On a tabletop tray seeder, 50 mm high plug trays slide along a steel deck 1,180 mm long and 1.5 mm thick. The operator's edge of that deck needs a stop, so that a tray shoved sideways can't go over it.

- Datum: the deck's near edge and the middle of its length.
- Six M6 bolts with 18 mm washers clamp this part and the deck to the frame. They stand 11.5 mm in from the edge, at 133, 318 and 498 mm either side of the middle.
- An upright plate stands 1 mm outside the edge, so nothing may overhang.
- The first 70 mm in from the edge is free.
- The stop is at least 20 mm high over the full length and smooth towards the tray.
- Load: a sideways shove of 80 N at its top.
- Damp shed; 20 a year.

A full-length stop that is also bolted down is an angle, so I take stock 30 x 30 x 2 aluminium, sawn to 1,180 mm and drilled. It won't rust in the damp and needs no coating.

The foot lies flush with the deck's edge and the upright leg stands at its inner side, 30 mm in. That way round, the trays meet a plain face and the bolt heads are behind it. The 18 mm washers still clear the leg by 7.5 mm.

If 100 mm of the leg takes the 80 N shove, the root sees 80 x 28 / (100 x 2² / 6) = 34 MPa, which is low for 6063-T6. The leg also stiffens the thin deck between bolts that are up to 266 mm apart. The six holes are 7 mm, which gives the long M6 bolts some play through deck and frame.

CAD program (build123d, mm):

```python
"""Tray guide. y = 0 is the face towards the trays, and the deck's near edge is at y = -30; x = 0 is the middle of the length, z = 0 the deck's top."""

from build123d import *

X, Y, Z = Vector(1, 0, 0), Vector(0, 1, 0), Vector(0, 0, 1)
CUT = Mode.SUBTRACT
TABLE_L, SPAN = 1180, 486
HALF = SPAN / 2
TUBE = 25
RAIL_Y = HALF - TUBE / 2
DECK_W = 484
GUIDE = 30
GUIDE_T = 2
END_BOLT_X, MID_BOLT_X, INNER_BOLT_X = 498, 318, 133
NEAR_BOLTS = [(s * x, -RAIL_Y) for x in (END_BOLT_X, MID_BOLT_X, INNER_BOLT_X) for s in (-1, 1)]
DECK_BOLT_HOLE = 7


def at(point, z=Z, x=None):
    """A place whose own z points along z."""
    return Location(Plane(origin=point, z_dir=z, x_dir=x or (Y if abs(Vector(z).X) > 0.99 else X - Vector(z) * Vector(z).X)))


def peg(point, along, d, length, mode=Mode.ADD):
    with Locations(at(point, along)):
        Cylinder(d / 2, length, align=(Align.CENTER, Align.CENTER, Align.MIN), mode=mode)


def taper(point, along, d0, d1, length, mode=Mode.ADD):
    with Locations(at(point, along)):
        Cone(d0 / 2, d1 / 2, length, align=(Align.CENTER, Align.CENTER, Align.MIN), mode=mode)


def prism(points, plane, length, both=True, mode=Mode.ADD):
    with BuildSketch(plane) as outline:
        Polygon(*points, align=None)
    extrude(outline.sketch, length / 2 if both else length, dir=plane.z_dir, both=both, mode=mode)


def angle_bar(size, plane):
    """A stock angle (leg, leg, wall, length) with its heel on the plane's origin."""
    a, b, t, length = size
    prism([(0, 0), (a, 0), (a, t), (t, t), (t, b), (0, b)], plane, length)


def hole(point, along, d, depth, **more):
    """A drilled hole; depth is that of its full diameter."""
    return dict(at=Vector(point), along=Vector(along), d=d, depth=depth, **more)


def drill(holes):
    for h in holes:
        d = h.get("ream", h["d"])
        peg(h["at"], h["along"], d, h["depth"], CUT)
        taper(h["at"] + h["along"] * h["depth"], h["along"], h["d"], 0, 0.3 * h["d"], CUT)
        if "tap" in h:
            peg(h["at"], h["along"], h["tap"], h["tap_depth"], CUT)
        if "countersink" in h:
            taper(h["at"], h["along"], h["countersink"], 0, h["countersink"] / 2, CUT)


GUIDE_HOLES = [hole((x, y + DECK_W / 2 - GUIDE, GUIDE_T), -Z, DECK_BOLT_HOLE, GUIDE_T) for x, y in NEAR_BOLTS]

with BuildPart() as part:
    angle_bar((GUIDE, GUIDE, GUIDE_T, TABLE_L), Plane((0, 0, 0), -Y, -X))
    drill(GUIDE_HOLES)

result = part.part
```
